- Covers a blue lamp on each front corner of a restaurant robot's base, so that guests see it coming from ahead and from the side.
- Datum: the corner's vertical axis, at the lamp's mid-height.
- Base cover: outside radius 60 mm, running on into a flat front.
- Lamp: a flexible strip 1.6 mm thick and 12 mm high, stuck to the cover; it runs 33 mm along the flat and 43° round the corner.
- A rubber bumper lies below, its top 20 mm under the datum. It stands 16 mm proud of the cover and must always touch first.
- Wiped daily, indoors.
- 400 a year, half for each corner.

At 400 a year a mould for a curved, hollow band is hard to pay back, so I print it in translucent blue resin. It is symmetric in height, so one shape turned over serves both corners.

The band is 34 mm high, which leaves 3 mm to the bumper, and 4 mm thick, so the bumper still stands 12 mm further out. It follows the cover for 38 mm along the flat and 50° round the corner, and so covers the lamp at both ends.

A pocket 2.5 mm deep and 18 mm high clears the strip by 0.9 mm in front and 3 mm above and below. The 1.5 mm of resin left in front lets the light through. Round the pocket runs a rim, 8 mm wide above and below and about 4 mm at the ends, which is the bonding face on the cover. The four outer corners are rounded to 4 mm, so a cloth doesn't catch.

The model, in CadQuery:

```python
"""Corner lens."""

import math
import cadquery as cq

BASE_W = 434
BASE_R = 60
LAMP_X = 119
LAMP_WRAP = 50
LAMP_H = 34
LAMP_T = 4


def round_corner(inside, outside, height, start, wrap):
    """A band on the base's front right corner, about that corner's centre: from start along the front, then round by wrap degrees."""
    length = BASE_W / 2 - BASE_R - start
    r_in, r_out = BASE_R + inside, BASE_R + outside

    def at(radius, degrees):
        a = math.radians(degrees)
        return (radius * math.sin(a), -radius * math.cos(a))

    return (
        cq.Workplane("XY", origin=(0, 0, -height / 2))
        .moveTo(-length, -r_out)
        .lineTo(0, -r_out)
        .threePointArc(at(r_out, wrap / 2), at(r_out, wrap))
        .lineTo(*at(r_in, wrap))
        .threePointArc(at(r_in, wrap / 2), (0, -r_in))
        .lineTo(-length, -r_in)
        .close()
        .extrude(height)
    )


def make_corner_lens():
    """Symmetric in height, so it is turned over for the left corner."""
    return (
        round_corner(0, LAMP_T, LAMP_H, LAMP_X, LAMP_WRAP)
        .edges()
        .filter(lambda e: e.geomType() == "LINE" and abs(e.Length() - LAMP_T) < 0.01)
        .fillet(4)
        .cut(round_corner(-1, LAMP_T - 1.5, LAMP_H - 16, LAMP_X + 4, LAMP_WRAP - 4))
    )


result = make_corner_lens()
```
